Close the gripping side of a prosthetic hand. Whatever the hand holds, up to 5 kg, is pressed against this part by the fingers.

Dimensions in mm; X from the wrist collar's face toward the elbow, Y toward the thumb, −Z out of the palm.

- Chassis: sides at y = ±34.3, one M3 thread each at x = −50.5, z = −7.7. Screw heads under it reach z = −12.7. Its cross wall, x = −29 to −24, reaches z = −13.5 over nearly the full width, and a pillar 5.6 across, along y = 0 from x = −29 to −0.5, reaches z = −14.8.
- Gears, 14 across, at z = −7, outermost y = ±26.25, x = −22 to −19.5.
- Moving links, 1 thick, at y = ±30.05, come through the front edge near x = −61.5.
- Fingers: they turn in front of that edge, up to x = −62 and out to y = ±34.25.
- Wrist rim: 44 in diameter, from x = −2.5 to 0.
- Thumb gaiter: 14.4 wide at x = −13, from y = 8 outward.
- Rubber grip pad: 22 × 40 × 1, centred on x = −37, y = 0, bonded on, its back at z = −16.2.
- The cover on the back of the hand meets this one near z = −4 over most of its length.

Sweat, dust and splashes; 400 a year.

What is held bears on the middle of the palm, and the fasteners are at its sides. I therefore sink the rubber pad into a recess 22.4 × 40.4 mm and thicken the wall behind it, so that 1.1 mm still backs the rubber. This backing ends at z = −15.1. Only its last 4 mm toward the wrist lie over the chassis' pillar, 0.3 mm off, which stops them when a firm grip presses the wall in. Farther forward, under the middle of the pad, the backing can give about 2.4 mm before it rests on the screw heads. Elsewhere the wall is 1.5 mm.

The part is sintered in PA12 and lacquered. A mould that opens along Z could form the notches, but the screw hole in each side would need a slide, and only 400 a year are made.

One notch, as wide as the gaiter, lets the thumb's hinge out and is filled by the rubber. Two slots, 2.2 mm wide, in the front edge give the outermost links 0.6 mm a side.

The joint with the back rises to about z = −3 near the screws, which leaves a full boss round each. The bosses fill the gap to the chassis, so the countersunk screws do not pull the wall in. A 44.2 mm bore at the wrist end centres the cover on the rim.

CAD program (CadQuery, mm):

```python
"""Palm cover."""

from math import cos, hypot, pi, radians, sin, sqrt
import cadquery as cq

PLATE_RIM = -2.5
PLATE_RIM_D = 44
PALM = [
    (-69, -37.5, 37.5, -13, 14.5, 4, 8), (-62, -37.5, 37.5, -13.5, 15.5, 3.7, 7), (-53, -37.5, 37.5, -16, 16, 3.4, 5.5),
    (-42, -37.5, 37.5, -17, 16.5, 3.2, 5), (-28, -37.5, 37.5, -17, 17, 3.3, 4.8), (-20, -36.5, 37.5, -17, 17.5, 3.4, 4.6),
    (-13, -33.5, 36.5, -18.5, 18.5, 2.9, 3.5), (-7, -29, 34, -21.5, 21.5, 2.3, 2.6), (-0.3, -25, 25, -25, 25, 2, 2)]
PALM_NOSE, COVER_WALL, SEAM_GAP = 13.5, 1.5, 0.3
SEAM = [(-63.5, -18), (-62, -10.5), (-58, -5.5), (-52, -3), (-47.5, -3.5), (-44, -6.5), (-40.5, -7.5), (-32, -5), (-22, -4), (-10, -4), (2, -4)]
PALM_SCREW = (-50.5, 37.3, -7.7)  # x, half span of the heads, z
PALM_PAD = (22, 40, 1)
PALM_PAD_AT = (-37, 0, -16.2)
FINGER_PITCH = 17.5
FINGER_Y = 1.5 * FINGER_PITCH
KNUCKLE_X = -72
KNUCKLE_Z = -2
PLAY = 0.3  # between plastic faces and what moves past them
DRIVE_LINK_T = 1
DRIVE_LINK_Y = 3.8
FOOT = (10.5, 19.5)
MODULE = 0.5
TEETH = 26
GEAR_T = 2.5
GEAR_X = -22
SCREW_Z = -7
CHASSIS_W = 68.6
POST_Y = 24
POST_Z = -16
THUMB_X = -15
GAITER_WALL = 0.9
GAITER_Y = 8
HUB_X = 2
HUB_R = 4.5
BRACKET_L = 12
BRACKET_X = THUMB_X + HUB_X
BRIDGE_Z = POST_Z + HUB_R + 0.1
GAITER_L, GAITER_TOP, GAITER_SQUEEZE = BRACKET_L + 2 * (GAITER_WALL + PLAY), BRIDGE_Z + 3, 0.3
SIDES = (-1, 1)


def section(x, y0, y1, z0, z1, above, below):
    halves = []
    for way, power in ((1, above), (-1, below)):
        points = []
        for k in range(13):
            c, s = cos(k * pi / 12), sin(k * pi / 12)
            r = way * (abs(c) ** power + abs(s) ** power) ** (-1 / power)
            points.append(cq.Vector(x, (y0 + y1 + (y1 - y0) * r * c) / 2, (z0 + z1 + (z1 - z0) * r * s) / 2))
        rise = way * (z1 - z0) * pi / 24
        tangents = [cq.Vector(0, 0, rise), cq.Vector(0, 0, -rise)]
        halves.append(cq.Edge.makeSpline(points, tangents=tangents, parameters=list(range(13)), scale=False))
    return cq.Wire.assembleEdges(halves)


def round_end(row, depth, edge):
    """Rows that close a skin over depth beyond row: round in the side view, with that edge radius in plan."""
    x, y0, y1, z0, z1, *full = row
    rises = [cos(radians(a)) for a in (12, 24, 36, 48, 60, 72, 83)]
    return [(x + depth * sqrt(1 - f * f), y0 + edge * (1 - f), y1 - edge * (1 - f), z0 + (z1 - z0) * (1 - f) / 2, z1 - (z1 - z0) * (1 - f) / 2, *full) for f in rises]


def evenly(rows, count):
    """Rows at even steps, on curves through the given ones that never overshoot them."""
    steps = [hypot(b[0] - a[0], max(abs(v - u) for u, v in zip(a[1:5], b[1:5]))) for a, b in zip(rows, rows[1:])]
    rates = [[(v - u) / h for u, v in zip(a, b)] for a, b, h in zip(rows, rows[1:], steps)]
    slopes = [rates[0], *([2 * p * q / (p + q) if p * q > 0 else 0 for p, q in zip(a, b)] for a, b in zip(rates, rates[1:])), rates[-1]]
    out = []
    for i in range(count):
        s, k = i * sum(steps) / (count - 1), 0
        while k < len(steps) - 1 and s > steps[k]:
            s, k = s - steps[k], k + 1
        t, h = s / steps[k], steps[k]
        out.append([(1 + 2 * t) * (1 - t) ** 2 * a + t * (1 - t) ** 2 * h * p + t * t * (3 - 2 * t) * b + t * t * (t - 1) * h * q
                    for a, b, p, q in zip(rows[k], rows[k + 1], slopes[k], slopes[k + 1])])
    return out


def inset(rows, wall):
    """The rows of the room inside a wall."""
    out = []
    for k, row in enumerate(rows):
        a, b = rows[max(k - 1, 0)], rows[min(k + 1, len(rows) - 1)]
        out.append((row[0], *(row[i] - (-1) ** i * wall * hypot(1, (b[i] - a[i]) / (b[0] - a[0])) for i in range(1, 5)), *row[5:]))
    return out


def palm_skin(wall=0):
    """A smooth solid along X with a round front end. With a wall: the room inside it."""
    rows = inset(PALM, wall)
    front = round_end(rows[0], wall - PALM_NOSE, 2)[::-1]
    return cq.Workplane(obj=cq.Solid.makeLoft([section(*row) for row in evenly(front + rows, 32)]))


def block(x0, x1, y0, y1, z0, z1):
    return cq.Workplane(origin=(x0, y0, z0)).box(x1 - x0, y1 - y0, z1 - z0, centered=False)


def rod(point, way, d, length):
    return cq.Workplane(obj=cq.Solid.makeCylinder(d / 2, length, cq.Vector(*point), cq.Vector(*way)))


def countersink(point, way, d):
    return cq.Workplane(obj=cq.Solid.makeCone(d / 2, 0, d / 2, cq.Vector(*point), cq.Vector(*way)))


CHASSIS_FRONT = KNUCKLE_X + FOOT[0]
x, span, z = PALM_SCREW

# the room inside the wall, less the bosses of the two screws
room = palm_skin(COVER_WALL).cut(block(PLATE_RIM, 5, -40, 40, -40, 40))
for s in SIDES:
    room = room.cut(rod((x, s * CHASSIS_W / 2, z), (0, s, 0), 7.5, 5))
# backing of the pad's recess
room = room.cut(cq.Workplane(origin=PALM_PAD_AT).box(PALM_PAD[0] + 2, PALM_PAD[1] + 2, 2.2))

# all that is below the seam
lower = (
    cq.Workplane("XZ")
    .spline([(u + SEAM_GAP / 6, v - SEAM_GAP / 2) for u, v in SEAM])
    .lineTo(5, -40)
    .lineTo(SEAM[0][0], -40)
    .close()
    .extrude(50, both=True)
)
# a tongue of the back cover shuts the thumb's notch and presses on the gaiter's rim
lower = lower.cut(cq.Workplane(origin=(BRACKET_X, POST_Y, 0)).box(GAITER_L, 30, 2 * (GAITER_SQUEEZE - GAITER_TOP)))

palm = (
    palm_skin()
    .intersect(lower)
    .cut(room)
    .cut(rod((PLATE_RIM - 0.2, 0, 0), (1, 0, 0), PLATE_RIM_D + 0.2, 5))
    .cut(block(-90, CHASSIS_FRONT + 0.3, -CHASSIS_W / 2 - 0.4, CHASSIS_W / 2 + 0.4, -30, KNUCKLE_Z + 10.5))  # the fingers' window
)
for s in SIDES:
    palm = (
        palm.cut(rod((GEAR_X - 0.5, s * FINGER_Y, SCREW_Z), (1, 0, 0), MODULE * (TEETH + 2) + 1, GEAR_T + 1))  # clears the outer gears
        .cut(rod((x, s * 30, z), (0, s, 0), 3.4, 10))
        .cut(countersink((x, s * (span + 1), z), (0, -s, 0), 8))
    )

# the thumb's gaiter fills this notch
palm = palm.cut(
    cq.Workplane(origin=(BRACKET_X, GAITER_Y + 17, -30))
    .box(GAITER_L, 34, 30, centered=(True, True, False))
    .edges("|Z")
    .fillet(1.6)
)
# notches for the outermost drive links
palm = palm.cut(
    cq.Workplane(origin=(0, 0, SCREW_Z))
    .pushPoints([(CHASSIS_FRONT, s * (FINGER_Y + DRIVE_LINK_Y)) for s in SIDES])
    .slot2D(6, DRIVE_LINK_T + 1.2)
    .extrude(-10)
)
# the pad's recess
palm = palm.cut(
    cq.Workplane(origin=PALM_PAD_AT)
    .box(PALM_PAD[0] + 0.4, PALM_PAD[1] + 0.4, 3, centered=(True, True, False))
    .translate((0, 0, -3))
    .edges("|Z")
    .fillet(6.2)
)

result = palm
```
